In a prosthetic index finger, only the knuckle is driven. This link makes the middle joint bend with it.

Seen from the side, x along the finger's first segment, knuckle axis at 0:
- Fixed end: a 2 mm dowel on the hand, 4.8 mm from the knuckle axis, 52 degrees above x with the finger straight.
- Driven end: a 2 mm dowel on the next segment, 5.3 mm from the middle joint's axis (x = 40) and 45 degrees below that segment's length.
- As the knuckle goes from 0 to 90 degrees, the middle joint must go from about 8 to 84.
- Both joints have a 3 mm hinge pin across the link's path.
- The link runs in a slot 1.9 mm wide.
- Tension: 180 N in a firm pinch, 400 N when the open fingertip is knocked.
- Damp, with sweat. 50 a year.

The two ranges fix the distance between the eyes at 41.0 mm. The slot leaves room for 1.5 mm strip with 0.2 mm on each side.

With the knuckle fully bent, the fixed dowel lies behind the hinge pin, and the line between the eyes passes only 0.76 mm above that pin. A straight link could be just 1.5 mm wide. I lift it in a 1.7 mm knee, which allows 3.7 mm of width and still clears the pin by about 0.4 mm. A knee of 0.5 mm the other way clears the second hinge pin.

The knee costs bending. At 400 N it adds 200 MPa to 72 MPa of plain tension. Hard 301 stainless takes 270 MPa easily and resists rust. The outline is laser-cut from flat strip, so the knees cost nothing extra. The eyes are reamed with 0.03 mm of play, and the inner corner of the deep knee is rounded.

The part in build123d (millimetres):

```python
"""Index base coupler.

The origin is the centre of the fixed eye, halfway through the strip: x toward the driven eye, y toward the back of the finger,
z along the dowels.
"""

import math
from collections import namedtuple
from build123d import *

END_PLAY = 0.2
Hinge = namedtuple("Hinge", "crown rim half cheek hub window pin link_pin lug")
KNUCKLE = Hinge(8.4, 6.4, 6.2, 4.8, 4.5, 7.4, (3, 18), (2, 10), 0)
EDGE = Hinge(8.4, 7.2, 5.5, 4.8, 4.5, 7.4, (3, 18), (2, 10), 0)
ROOT = Hinge(7.4, 5.9, 5, 4.8, 4.4, 6.6, (3, 16), (2, 10), 0)
SADDLE = Hinge(7.4, 5.8, 5.5, 8, 4.4, 4, (3, 18), (2, 10), 0)
LARGE = Hinge(7, 5.8, 4.8, 4.5, 3.9, 5.2, (3, 16), (2, 8), 5.3)
MEDIUM = Hinge(5.8, 5, 3.5, 4, 3.3, 4.3, (2, 12), (2, 6), 4.6)
SMALL = Hinge(5.3, 4.5, 3, 3.8, 3.1, 3.9, (2, 12), (2, 6), 4.3)
PALM_STOP = -45
TIE_AT = (10.2, -6.4)
LITTLE_TIE_AT = (TIE_AT[0], -5)
EYE_PLAY = 0.03
COUPLER_T, COUPLER_KNEE, COUPLER_FILLET = 1.5, 4, 1.5
COUPLER_EYE_RS = {2: 1.9, 3: 2.1}  # by the pin of the joint that it bends
Finger = namedtuple("Finger", "at roll yaw lengths pose hinges widths shut cranks entry knot tie", defaults=[TIE_AT])
Crank = namedtuple("Crank", "r angle knees width", defaults=[2.4])
FINGERS = {
    "Index": Finger((-114.5, 50.5, 10), -14.5, 4, (40, 34, 24), (31, 41, 24), (EDGE, LARGE, MEDIUM), (20.5, 18, 14.8),
                    51, (Crank(4.8, 52, (1.7, 0.5), 3.7), Crank(3.6, 9, (0.3, 0.3))), (-93.5, 44, 1.7), (-93, 48, 15)),
    "Middle": Finger((-120.5, 23.5, 16), -4.5, 4, (43, 30, 24), (38, 42, 42), (KNUCKLE, LARGE, MEDIUM), (20.5, 18.5, 14.8),
                     89, (Crank(4.5, 61, (2, 0.3), 3), Crank(3.8, 50, (1.2, 0.4))), (-99, 20.5, 10.2), (-98, 21, 20)),
    "Ring": Finger((-113, -1.5, 19.5), 5.5, 4.5, (40, 26, 21), (38, 37, 46), (KNUCKLE, LARGE, MEDIUM), (19.5, 17, 14.4),
                   89, (Crank(3.9, 55, (2.3, 0.4), 3), Crank(4.1, 50, (0.6, 0.3))), (-94, 1.8, 12.4), (-91, 0, 22.5)),
    "Little": Finger((-107.5, -27.5, 6), 23.5, 2, (32.5, 22, 18), (31, 58, 61), (ROOT, MEDIUM, SMALL), (18, 14.6, 13.2),
                     84, (Crank(3.8, 69, (2.6, 0.3), 3.8), Crank(3.3, 48, (1.5, 0.3))), (-78, -18.1, 11.3), (-86, -26, 13), LITTLE_TIE_AT),
}
THUMB_AT, THUMB_YAW, THUMB_DIP, THUMB_ROLL = (-38, 41, -25), -33, 48.5, 112
THUMB_LENGTHS = (49, 34)
THUMB_POSE = (21, 14)
THUMB_CRANK = Crank(4, 15, (0.3, 0.3), 3)
SUB = Mode.SUBTRACT


def polar(radius, angle, about=(0, 0)):
    return about[0] + radius * math.cos(math.radians(angle)), about[1] + radius * math.sin(math.radians(angle))


def lug_pin(hinge):
    return polar(hinge.lug, PALM_STOP)


def crank_pin(crank):
    return polar(crank.r, crank.angle)


def chain(root, lengths, pose):
    places = []
    for length, angle in zip(lengths, pose):
        places.append(root * Rot(0, angle, 0))
        root = places[-1] * Pos(length, 0, 0)
    return places


def spot(place, x, y, z):
    return (place * Pos(x, y, z)).position


def side_spot(place, corner, y=0):
    return spot(place, corner[0], y, corner[1])


KNUCKLES = {name: Pos(f.at) * Rot(f.roll, 0, 0) * Rot(0, 0, 180 + f.yaw) for name, f in FINGERS.items()}
THUMB = Pos(THUMB_AT) * Rot(0, 0, 180 + THUMB_YAW) * Rot(0, THUMB_DIP, 0) * Rot(THUMB_ROLL, 0, 0)
THUMB_ROOT = THUMB * Rot(0, -THUMB_POSE[0], 0)
Segment = namedtuple("Segment", "place on hinge length crank")


def digit(root, lengths, pose, hinges, cranks):
    places = chain(root, lengths, pose)
    tongues = [root, *(place * Pos(length, 0, 0) for place, length in zip(places, lengths))]
    return [Segment(*row) for row in zip(places, tongues, hinges, lengths, (*cranks, None))]


DIGITS = {name: digit(KNUCKLES[name], f.lengths, f.pose, f.hinges, f.cranks) for name, f in FINGERS.items()}
DIGITS["Thumb"] = digit(THUMB_ROOT, THUMB_LENGTHS, THUMB_POSE, (SADDLE, LARGE), [THUMB_CRANK])


def coupler_ends(name, k):
    inside, driven = DIGITS[name][k:k + 2]
    return side_spot(inside.on, crank_pin(inside.crank)), side_spot(driven.place, lug_pin(driven.hinge))


def coupler_length(name, k):
    start, end = coupler_ends(name, k)
    return (end - start).length


name = "Index"
k = 0
throat = None

length, crank, hinge = coupler_length(name, k), DIGITS[name][k].crank, DIGITS[name][k + 1].hinge
lift, drop = crank.knees
line = [(0, 0), (COUPLER_KNEE, lift), (length - COUPLER_KNEE, -drop), (length, 0)]
with BuildPart() as link:
    with BuildSketch():
        for start, end in zip(line, line[1:]):
            SlotCenterPoint((Vector(start) + Vector(end)) / 2, end, crank.width)
        with Locations(line[0], line[-1]):
            Circle(COUPLER_EYE_RS[hinge.pin[0]])
        if throat:
            with Locations(polar(crank.r, throat)):
                Circle(DIGITS[name][k].hinge.pin[0] / 2 + END_PLAY, mode=SUB)
        elif lift > 1:
            fillet(vertices().sort_by_distance((COUPLER_KNEE, lift - crank.width / 2, 0))[0], COUPLER_FILLET)
        with Locations(line[0], line[-1]):
            Circle((hinge.link_pin[0] + EYE_PLAY) / 2, mode=SUB)
    extrude(amount=COUPLER_T / 2, both=True)

result = link.part
```
